A syringe pump's carriage needs a nut that drives it from an M10 × 1 stainless screw, yet opens so that the carriage slides by hand; 400 a year. Taking the screw's axis as zero, the nut swings on a 4 mm pin 12 mm to the right, in a 12 mm wide slot that reaches from 39 mm left to 51 mm right with its roof 13.5 mm up; a 10 mm spring presses down with 68 N at 24 mm left, and to open it a 3 mm stem at 30 mm right comes down from 9.3 to 7.3 mm above the axis. It carries 360 N along the screw, must have no play across the slot when the drive reverses, and its closed position must be adjustable against the roof as the thread wears.

Brass C360 runs well on stainless and cuts cleanly. The body is milled, 72 × 14.5 × 11.9 mm, and its thread is cut on the lathe.

Only the arc above the screw is threaded. An 8.8 mm bore gives 0.6 mm of mesh, and about 73 mm² of flank carries 360 N at 5 MPa. A second bore of 10.7 mm, set 1.2 mm lower, makes room for the screw when the nut lifts; the thread then clears it by about 0.3 mm.

A recess 0.6 mm deep round the pin hole takes a wave washer, which keeps the nut against one wall; a hard withdrawal can still flatten it and free up to 0.1 mm. An M4 hole at 38 mm right holds a stop screw that meets the roof.

The spring gives 68 × 36 = 2.4 N m. The flanks lift with 360 × tan 30° × 12 = 2.5 N m, and as the pump infuses, friction on the turning flanks drags the nut open with about 360 × 0.15 × 4.7 = 0.25 N m more. At full load the spring is thus about 0.3 N m short, and only friction against the slot's wall can make that up. The spring must press with 80 N instead: 80 × 36 = 2.9 N m, against the 2.75 N m that opens the nut. That the nut then stays shut at 360 N needs testing.

The part in build123d (millimetres):

```python
"""Half nut. The screw's axis is z; x points right and y up, though the names call these two Y and Z."""

from math import radians, tan
from build123d import *

LEAD = 1
THREAD_ANGLE = 60
NUT_BORE = 8.8
NUT_ROOT_D = 10.12
THREAD_TIP = 0.1
RELEASE_D = 10.7
RELEASE_DROP = 1.2
NUT_T, NUT_PLAY, NUT_YS, NUT_ZS = 12, 0.1, (-29, 43), (-5.5, 9)
WAVE_SEAT = (9.2, 0.6)
STOP_Y = 38
PIVOT_Y = 12
PIVOT_HOLE = 4.03
SPRING_Y = -24
SPRING_SEAT = 1.5
SPRING_SEAT_W = 12
DOWN = (Align.CENTER, Align.CENTER, Align.MAX)


def below(x, y, z=0):
    return Pos(x, y, z) * Rot(180, 0, 0)


def bore(d, depth):
    Cylinder(d / 2, depth, align=DOWN, mode=Mode.SUBTRACT)


def thread_turn(root_d, mouth_d):
    """One turn of the thread's groove along z, from +x."""
    root, mouth, tip = root_d / 2, mouth_d / 2, THREAD_TIP / 2
    half = tip + abs(mouth - root) * tan(radians(THREAD_ANGLE / 2))
    with BuildPart() as groove:
        with BuildLine():
            Helix(LEAD, LEAD, root)
        with BuildSketch(Plane.XZ):
            Polygon((root, -tip), (mouth, -half), (mouth, half), (root, tip), align=None)
        sweep(is_frenet=True)
    return groove.part


def nut_outline():
    with BuildSketch() as outline:
        with Locations((NUT_YS[0], NUT_ZS[0])):
            Rectangle(NUT_YS[1] - NUT_YS[0], NUT_ZS[1] - NUT_ZS[0], align=Align.MIN)
    return outline.sketch


with BuildPart() as nut:
    with BuildSketch(Plane.XY.offset(NUT_T / 2)):
        add(nut_outline())
        Circle(NUT_BORE / 2, mode=Mode.SUBTRACT)
        with Locations((0, -RELEASE_DROP)):  # the screw lies free in here while the nut is open
            Circle(RELEASE_D / 2, mode=Mode.SUBTRACT)
        with Locations((PIVOT_Y, 0)):
            Circle(PIVOT_HOLE / 2, mode=Mode.SUBTRACT)
    extrude(amount=NUT_PLAY - NUT_T)
    groove = thread_turn(NUT_ROOT_D, NUT_BORE - 0.1)
    with Locations([(0, 0, z) for z in range(-NUT_T // 2 - LEAD, NUT_T // 2 + LEAD, LEAD)]):
        add(groove, mode=Mode.SUBTRACT)
    with Locations((SPRING_Y, NUT_ZS[1])):
        Box(SPRING_SEAT_W, 2 * SPRING_SEAT, NUT_T, mode=Mode.SUBTRACT)
    with Locations(below(PIVOT_Y, 0, NUT_PLAY - NUT_T / 2)):
        bore(*WAVE_SEAT)
    with Locations(Pos(STOP_Y, NUT_ZS[1]) * Rot(-90, 0, 0)):
        bore(4, NUT_ZS[1] - NUT_ZS[0])

result = nut.part
```
